Rotating carrier that brings a punch press's dies under the ram. Datum: its upright axis, with z = 0 at the dies' top.
- 24 places, 15° apart at radius 480 mm: twelve dies of 25.4 mm, six of 47.6, two of 88.9, two of 125.4, and two rotating sleeves. Die holders stand at z −70.
- Sleeves: bushes 81 mm outside, locknuts in 106 mm recesses below. Each stands on a thrust ring, 130 mm across and sunk 6 mm into the top, which passes the hit to the turret. Each has a pinion, bush 41 mm, locknut in a 56 mm recess, 160 mm further inward. A 12 mm spring plunger, 22 mm deep from the top, holds the pinion; it lies 55 mm to the right of the pinion's axis, seen from the rim.
- Slugs up to 88.9 mm fall through.
- A hit puts 217 kN on one die. A fixed anvil, its face 104 to 152 mm across, takes it at z −160.15; the turret must turn clear of it.
- Two taper roller bearings, 100 x 150 x 32, on a fixed shaft from below.
- Chain wheel: 220 mm register, four M12 on 186 mm, chain at z −295.
- A taper pin locks each place at the rim, in 32 mm bushes.
- Table opening: 1,164 mm.
- 60 a year.

Neighbouring places are only 2·480·sin 7.5° = 125 mm apart, so two 125.4 mm dies can't lie side by side. A small die therefore sits between every two larger places.

The turret is a disc 1,140 mm across and 90 thick, with a 220 mm hub below. Ductile iron gives both in one casting, and 60 a year pays for a pattern. It is relieved before turning and boring, so that the places stay where they are bored.

The underside is at z −160, 0.15 mm above the anvil. At a hit the disc settles on it, and the bearings take only the force that closes this gap. A sleeve's recess leaves the least iron on the anvil: 217,000/(π/4·(152² − 106²)) = 23 N/mm².

The hub is 130 mm long, which sets the bearings' outer faces 190 mm apart and steadies the wide disc. The 24 bush holes lie in the rim, midway between the places. Shallow pockets locate the die holders, and the largest slug hole is 96 mm.

The part in CadQuery (millimetres):

```python
"""Lower turret."""

import math
import cadquery as cq

COARSE = {6: 1, 10: 1.5, 12: 1.75, 24: 3}
WORK_Z = 950  # top of the dies
STATION_R = 480
SKIN = 2
SHORT_SPACER = 50
SPACER_STUD = 10
TURRET_D, LOWER_DISC_Z = 1140, (-160, -70)
LAYOUT = "IABADABACABA" * 2  # I: index station of size B
STATION_ANGLE = 360 / len(LAYOUT)

TOOLS = {  # thick turret tooling: die, slug
    "A": (25.4, 16),
    "B": (47.6, 36),
    "C": (88.9, 56),
    "D": (125.4, 96),
}
DIE_BASE = 25
DIE_BOLT_ROOM = 32
DIE_TENON = (16, 4)
DIE_HOLDERS = {"AB": "B", "C": "C", "D": "D"}  # and the station at the middle of each: a B die shares its holder with the A dies beside it
TENON_R = 10
SEGMENT_TENON = 200
HUB_D, HUB_HEIGHT = 220, 130
TAPER_BEARING, TAPER_BEARING_Z = (100, 150, 32), (98, -60)  # 32020
CHAIN_Z = 135
INDEX_PIN_ANGLE = 1.5 * STATION_ANGLE
INDEX_BUSH = (32, 25)
GEAR_MODULE = 2.5
GEAR_TEETH = 64
NUT_RECESS = 16
SLEEVE_JOURNAL = 75
PINION_JOURNAL = 35
BUSH_WALL = 3
THRUST_RING = (82, 130)
THRUST_RING_Z = -6
PINION = GEAR_MODULE * GEAR_TEETH  # from its station
DETENT = 55
GEAR_COVER_HALF = 88
CUP_PRESS = 0.04
TABLE_TOP = 920
BRUSH_BASE = 12
BRUSH_SEAT_Z = TABLE_TOP + BRUSH_BASE


def ring_of(count, diameter, start=0):
    angles = [math.radians(start + 360 * k / count) for k in range(count)]
    return [(diameter / 2 * math.cos(a), diameter / 2 * math.sin(a)) for a in angles]


def stations(kind, offsets=((0, 0),)):
    """Points at every station of a kind; y of an offset points to the turret's axis."""
    points = []
    for k, letter in enumerate(LAYOUT):
        if letter == kind:
            a = math.radians(k * STATION_ANGLE)
            for x, y in offsets:
                r = y - STATION_R
                points.append((x * math.cos(a) - r * math.sin(a), x * math.sin(a) + r * math.cos(a)))
    return points


def barrel(d, z, points=((0, 0),)):
    """A cylinder between two heights at each point."""
    return (
        cq.Workplane("XY", origin=(0, 0, min(z)))
        .pushPoints(list(points))
        .circle(d / 2)
        .extrude(abs(z[1] - z[0]))
    )


def tap(d, length, seat, points, spare=3):
    """Threaded holes that run some pitches past the screws' tips."""
    return barrel(d, (seat - length - spare * COARSE[d], seat), points)


def die_boss_d(kind):
    return round(TOOLS[kind][0]) + 20


def die_holder_screws(kind):
    """Between the dies on the long holders, across the corners on the wide ones."""
    if kind == "B":
        return ring_of(2, 2 * die_boss_d(kind))
    return ring_of(2, die_boss_d(kind) + DIE_BOLT_ROOM, 50)


def die_tenon(kind):
    """The pocket in the turret, at the first station."""
    width = TOOLS[kind][1] + DIE_TENON[0]
    depth = DIE_TENON[1] + 1
    return (
        cq.Workplane("XY", origin=(0, -STATION_R, top - depth))
        .rect(SEGMENT_TENON if kind == "B" else width, width)
        .extrude(depth)
        .edges("|Z")
        .fillet(TENON_R)
    )


bottom, top = LOWER_DISC_Z
hub_end = bottom - HUB_HEIGHT
_, outer, width = TAPER_BEARING

# The disc with its hub and bearing seats
part = (
    barrel(TURRET_D, LOWER_DISC_Z)
    .union(barrel(HUB_D, (hub_end, bottom)))
    .cut(barrel(outer - 12, (hub_end, top)))
    .cut(barrel(outer - CUP_PRESS, (hub_end, bottom - TAPER_BEARING_Z[0])))  # N7
    .cut(barrel(outer - CUP_PRESS, (bottom - TAPER_BEARING_Z[1] - width, top)))
    .cut(tap(12, 50.25 - 3 * COARSE[12], bottom - CHAIN_Z - 8 + 50.25, ring_of(4, 186)))
    .cut(tap(24, 36, top, ring_of(3, 700)))  # threads for eye bolts
)

# Index bushes' holes in the rim
index_hole = (
    cq.Workplane("XZ", origin=(0, TURRET_D / 2, (bottom + top) / 2))
    .circle(INDEX_BUSH[0] / 2)
    .extrude(INDEX_BUSH[1] + 1)
)
for k in range(len(LAYOUT)):
    part = part.cut(index_hole.rotate((0, 0, 0), (0, 0, 1), INDEX_PIN_ANGLE + k * STATION_ANGLE))

# Seats of both index stations
for points, journal, recess in (
    (stations("I"), SLEEVE_JOURNAL, 106),
    (stations("I", [(0, PINION)]), PINION_JOURNAL, 56),
):
    part = part.cut(barrel(journal + 2 * BUSH_WALL, LOWER_DISC_Z, points))
    part = part.cut(barrel(recess, (bottom, bottom + NUT_RECESS), points))
part = part.cut(barrel(THRUST_RING[1], (top + THRUST_RING_Z, top), stations("I")))
part = part.cut(barrel(12, (top - 22, top), stations("I", [(DETENT, PINION)])))

# Slug holes, and the die holders' pockets and threads
for kind, (_, slug) in TOOLS.items():
    part = part.cut(barrel(slug, LOWER_DISC_Z, stations(kind)))
for kind in DIE_HOLDERS.values():
    pocket = die_tenon(kind)
    for k, letter in enumerate(LAYOUT):
        if letter == kind:
            part = part.cut(pocket.rotate((0, 0, 0), (0, 0, 1), k * STATION_ANGLE))
    part = part.cut(tap(10, 40, top + DIE_BASE, stations(kind, die_holder_screws(kind))))

# Threads for the brush spacers, spot-faced to suit their length
foot = BRUSH_SEAT_Z - WORK_Z - BRUSH_BASE - SHORT_SPACER
part = part.cut(barrel(12, (foot, foot + SHORT_SPACER), ring_of(3, 480)))
part = part.cut(barrel(6, (foot - SPACER_STUD - 5, foot), ring_of(3, 480)))

# Threads for the gear covers
cover_y = PINION + GEAR_COVER_HALF + 16
part = part.cut(tap(6, 12, top + SKIN, stations("I", [(-50, cover_y), (50, cover_y)])))

result = part
```
